One bay of the machine's bed needs a closing panel that also carries the connector box. It is welded in and helps to brace the frame.

Datum: the middle of the opening, seen from outside; x to the right, y up.
- Opening: 1,385 mm between two legs, 255 mm from the tie below to the side beam above.
- Connector box: middle at x = -222.5, y = -2.5. Four M6 screws at ±95 across and ±90 up from there; the box's ears are 4 mm thick and the screws 12 mm long.
- Behind the box, a cable gland of 76 mm passes through.
- A cable-tray arm, 20 mm wide, is welded on at x = 77.5, from y = 78.5 to 118.5. It carries about 100 N, 255 mm out.

The bed's side sees 10 kN lengthwise if the gantry runs into an end stop. Twenty a year.

As a brace the panel is hardly loaded: 10,000 N over (1,383 − 90) × 8 mm, at the height of the gland's hole, is 0.97 N/mm². Its thickness comes from what hangs on it. In 8 mm plate the M6 box screws find eight turns, so no nuts are needed behind a panel that is hard to reach once welded in. The tray arm's 26 N m also goes into plate that won't bend locally, close under the welded top edge.

I laser-cut it from S235 and have it welded along all four edges. The full 1,385 × 255 mm would leave no gap at all, and a welded frame easily comes out a millimetre tight. So the outline is 1,383 × 253 mm about the same middle; the fillet welds bridge the 1 mm that this leaves at each edge. A 90 mm hole behind the box gives the 76 mm gland 7 mm all round, for its place on the box and the box's play on its screws; the frame's inaccuracy doesn't count here, as hole and threads are in the same plate. The four threads are tapped before welding, while the panel still lies flat on a bench. It is painted with the bed.

The part in CadQuery (millimetres):

```python
"""Connector skirt. The skirt behind the connector box."""

import cadquery as cq

BED_MID = -480
BED_TOP = 735
SIDE_H = 300
BED_UNDER = BED_TOP - SIDE_H
LEG_W = 200
LEG_PITCH = 1585
LEG_X = [BED_MID + LEG_PITCH * i for i in range(-2, 3)]
BAY, BAY_X = LEG_PITCH - LEG_W, [x + LEG_PITCH / 2 for x in LEG_X[:-1]]
TIE = 60
TIE_Z = 150
SKIRT_T = 8
SKIRT_H = BED_UNDER - TIE_Z - TIE / 2  # the opening's height, as BAY is its length
SKIRT_GAP = 1  # at each edge, for a frame that is welded tight; the fillet welds bridge it
BOX_EAR = 20
BED_BOX = (220, 160, 170)
BED_BOX_X = -1050
BED_BOX_Z = 305


def grid(xs, ys):
    return [(x, y) for x in xs for y in ys]


def about(middle, span):
    return (middle - span / 2, middle + span / 2)


def box_points(size):
    return grid(about(0, size[0] - 30), about(0, size[1] + BOX_EAR))


def make_skirt():
    return cq.Workplane("XY").box(
        BAY - 2 * SKIRT_GAP, SKIRT_H - 2 * SKIRT_GAP, SKIRT_T, centered=(True, True, False)
    )


x0, y0 = BAY_X[1] - BED_BOX_X, BED_BOX_Z - BED_UNDER + SKIRT_H / 2
skirt = (
    make_skirt()
    .faces(">Z")
    .workplane(origin=(0, 0, 0))
    .pushPoints([(x0 + x, y0 + y) for x, y in box_points(BED_BOX)])
    .hole(6)
    .pushPoints([(x0, y0)])
    .hole(90)
)

result = skirt
```
